Along each side of a linear motor stage, a fixed cover must keep grease in and debris out while the carriage runs past. One shape serves both sides. Below, y is measured from the centre line and z from the machine's surface, in mm.

- It stands on the base at z 22.5, where y 70 to 78 is free. The rear tape ledge reaches y 69 and z 34.5.
- The end plates' recesses are 378 apart. Their M4 screws enter at y 73.5, z 30 and at y 72.5, z 54.5.
- It stays 1 mm clear of the carriage: a foot out to y 64 with its top at z 57, a neck out to y 45.5 above that, and wings from z 61 up. The read head reaches y 71.7 between z 35.7 and 44.1.
- A connector arm passes outside y 85.
- The rear cover must draw out sideways for wiping the tape.
- It bears no load but wiping with isopropanol.
- 800 a year.

The carriage leaves a gap 4 mm high between its foot and its wings, and the cover has to reach into it. A flange 2 mm thick at z 58 to 60 leaves 1.0 above and below. It ends at y 46.5, 1.0 from the neck. With a 2 mm wall down to the base, this makes an angle section that is the same all along, so I extrude it in 6063-T6, saw it 1 mm over length and mill the ends.

The end screws need more metal than a 2 mm wall offers. Two bosses, 7.6 high, therefore run the full length with a 3.3 port in each, tapped M4 for 15 mm at both ends. A 1.6 slit opens each port to the inside, so the die needs no mandrel. The lower boss ends at z 33.8, 1.9 below the read head. The upper one also backs the rounded outer corner.

A length of 377.9 leaves 0.1 between the end plates, so the cover draws out sideways once its four screws are removed. Sawn to ±0.2, it could be 0.1 too long to go in, so the ends are milled to 377.9 +0/-0.1.

CAD program (build123d, mm):

```python
"""Side cover."""

from build123d import *

LENGTH, WIDTH, EDGE_R = 384, 156, 4
HEIGHT = 86  # of the whole stage; here it only helps to pick the corner that is rounded
TAP_DRILL = {2.5: 2.05, 3: 2.5, 4: 3.3, 5: 4.2, 6: 5}
END_LIP = 3
PROFILE_L = LENGTH - 2 * END_LIP
SIDE_TOP, SIDE_WALL, OPENING = 60, 2, 93  # the wall, and the opening between the two covers' flanges
SIDE_L = PROFILE_L - 0.1  # the rear cover draws out sideways and bares the encoder
PORTS = [(73.5, 30), (72.5, 54.5)]  # a side cover's screws; the lower countersink nicks the end plate's edge
PORT_BOSS, PORT_SLIT = 3.8, 1.6
END_THREAD = 15
BASE_H = 22.5


def on(plane, points, flip=False):
    """Places on a plane; their z points out of the work."""
    return [plane.location * Pos(u, v) * Rot(180 * flip, 0, 0) for u, v in points]


def side_section():
    with BuildSketch() as section:
        with Locations((OPENING / 2, BASE_H)):
            Rectangle((WIDTH - OPENING) / 2, SIDE_TOP - BASE_H, align=Align.MIN)
            Rectangle((WIDTH - OPENING) / 2 - SIDE_WALL, SIDE_TOP - BASE_H - SIDE_WALL, align=Align.MIN, mode=Mode.SUBTRACT)
        fillet(section.vertices().sort_by_distance((WIDTH, HEIGHT))[0], EDGE_R)
        for y, z in PORTS:
            with Locations((y - PORT_BOSS, z)):
                RectangleRounded((WIDTH - SIDE_WALL) / 2 - y + PORT_BOSS, 2 * PORT_BOSS, 0.8, align=(Align.MIN, Align.CENTER))
        with Locations(PORTS):
            Circle(TAP_DRILL[4] / 2, mode=Mode.SUBTRACT)
            Rectangle(PORT_BOSS, PORT_SLIT, align=(Align.MAX, Align.CENTER), mode=Mode.SUBTRACT)
    return section.sketch


with BuildPart() as cover:
    extrude(Plane.YZ * side_section(), SIDE_L / 2, both=True)
    for side in (-1, 1):
        with Locations(on(Plane.YZ.offset(side * SIDE_L / 2), PORTS, side < 0)):
            Hole(2, END_THREAD)

result = cover.part
```
